In a toy grab, a short link ties each claw to a fixed carrier. Two of this part, pressed together by hand, make one link; they must be the same part.

- Pin centres: 19.24 mm apart.
- Both pins are 2.6 in diameter and stand out on both sides of a lug 3.4 wide. They end 2.9 from the lug's middle plane.
- The lugs reach 3 round each pin, and the link swings freely about them.
- Tension in a link: up to 26 N, when a child blocks the claws.
- The pins can't be threaded through from the side: the link has to close over them.
- No glue and no tools. 400,000 halves a year.

Closing over the pins from both sides asks for two plates joined between the lugs. Each half has a 2 mm plate with round ends and two blind holes of 2.8 mm. The holes are 1.2 mm deep, so 0.8 mm of plate covers the pin's end. Half of 26 N on a pin 2.6 mm thick and 1.1 mm engaged is 4.5 MPa, little for ABS.

A block in the middle fills the gap to the other half. It holds the plates 3.6 mm apart round the 3.4 mm lugs. It starts 4.3 mm from each pin, so the lugs turn clear of it.

One ribbed peg stands 2.8 mm to one side of the centre, and its hole lies 2.8 mm to the other. Turned over end for end, the part fits itself, and one injection mould makes both halves. The peg's sharp ribs are crushed in the hole and hold without glue.

The model, in build123d:

```python
"""Link half. Two of these, pressed together, take the pins of carrier and claw; z = 0 is their seam."""

import math
from build123d import *

DRAFT = 0.6
PLAY = 0.2  # across every pivot and loose seat
PEG = 2.0
CRUSH, RIB_W, RIB_ROOM = 0.2, 0.3, 0.08  # the bite of the sharp ribs in every press fit, their foot, and the room beside them
CARRIER_X = 87
LINK_FOOT = (CARRIER_X, 16.7)
EAR = (103.5, 26.6)
CLAW_PIN = 2.6
LUG_W = 3.4
LINK_R = 3.3
LINK_T = 2


def polar(length, angle, start=(0, 0)):
    return start[0] + length * math.cos(math.radians(angle)), start[1] + length * math.sin(math.radians(angle))


def bearing(a, b):
    return math.degrees(math.atan2(b[1] - a[1], b[0] - a[0]))


def turned(point, angle, origin=(0, 0)):
    return polar(math.hypot(*point), bearing((0, 0), point) + angle, origin)


LINK_L = math.dist(LINK_FOOT, EAR)


def outline(points):
    """A face through corners (x, y) or (x, y, radius)."""
    corners, edges, ends = [Vector(*p[:2]) for p in points], [], []
    for k, (p, at) in enumerate(zip(points, corners)):
        back, on = (corners[k - 1] - at).normalized(), (corners[(k + 1) % len(points)] - at).normalized()
        if len(p) > 2:
            half = math.acos(back.dot(on)) / 2
            leg = p[2] / math.tan(half)
            ends.append((at + back * leg, at + (back + on).normalized() * (p[2] / math.sin(half) - p[2]), at + on * leg))
        else:
            ends.append((at, None, at))
    for before, (start, middle, end) in zip([ends[-1], *ends], ends):
        edges.append(Edge.make_line(before[2], start))
        if middle is not None:
            edges.append(Edge.make_three_point_arc(start, middle, end))
    return upward(Face(Wire(edges)))


def upward(face):
    return face if face.normal_at().Z > 0 else Face(Wire([e.reversed() for e in reversed(face.outer_wire().order_edges())]))


def disc(at, d):
    return Face(Wire.make_circle(d / 2, Plane(origin=(*at, 0))))


def rect(x0, y0, x1, y1, r=0):
    return outline([(x, y, r) if r else (x, y) for x, y in ((x0, y0), (x1, y0), (x1, y1), (x0, y1))])


def inset(face, by):
    return upward(Face(face.outer_wire().offset_2d(-by, kind=Kind.INTERSECTION)))


def tapered(face, height, narrower):
    edge = face.edges()[0]
    if edge.is_closed and edge.geom_type == GeomType.CIRCLE:
        return Solid.make_cone(edge.radius, edge.radius - narrower, abs(height), Plane(origin=edge.arc_center, x_dir=(1, 0, 0), z_dir=(0, 0, height)))
    return Solid.make_loft([face.outer_wire(), inset(face, narrower).moved(Pos(0, 0, height)).outer_wire()], ruled=True)


def prism(sketch, z0, z1, taper=None, plane=Plane.XY):
    """A sketch extruded from z0 to z1, narrowing on the way; what is higher than 3 gets the usual draft."""
    if taper is None:
        taper = DRAFT if abs(z1 - z0) > 3 else 0
    faces = sketch if isinstance(sketch, list) else [sketch]
    solids = [tapered(f, z1 - z0, abs(z1 - z0) * math.tan(math.radians(taper))) if taper else Solid.extrude(f, (0, 0, z1 - z0)) for f in faces]
    return [s.moved(plane.location * Pos(0, 0, z0)) for s in solids]


def pad(*args, **named):
    add(prism(*args, **named))


def pocket(*args, **named):
    add(prism(*args, **named), mode=Mode.SUBTRACT)


def peg(places, root, tip, d=PEG, plane=Plane.XY):
    """Pegs with a lead-in and four sharp ribs, which are crushed in round holes of that diameter."""
    lead, core = tip - math.copysign(0.5, tip - root), d / 2 - RIB_ROOM
    quarter = [(core, -RIB_W / 2), ((d + CRUSH) / 2, 0), (core, RIB_W / 2), polar(core, 45)]
    section = lambda size, z: Wire.make_polygon([(*turned((size * x, size * y), a), z) for a in range(0, 360, 90) for x, y in quarter])
    one = Solid.make_loft([section(1, root), section(1, lead), section(1 - 0.6 / d, tip)], ruled=True)
    add([one.moved(plane.location * Pos(*at)) for at in places])


inner, end = LUG_W / 2 + 0.1, LINK_L / 2
with BuildPart() as link:
    pad([disc((-end, 0), 2 * LINK_R), disc((end, 0), 2 * LINK_R), rect(-end, -2.2, end, 2.2)], inner, inner + LINK_T)
    pad(rect(-end + 4.3, -2.2, end - 4.3, 2.2), inner, 0)
    pocket([disc((s * end, 0), CLAW_PIN + PLAY) for s in (-1, 1)], inner, inner + LINK_T - 0.8)
    peg([(-2.8, 0)], 0, -2.4)
    pocket(disc((2.8, 0), PEG), 0, 2.7)

result = link.part
```
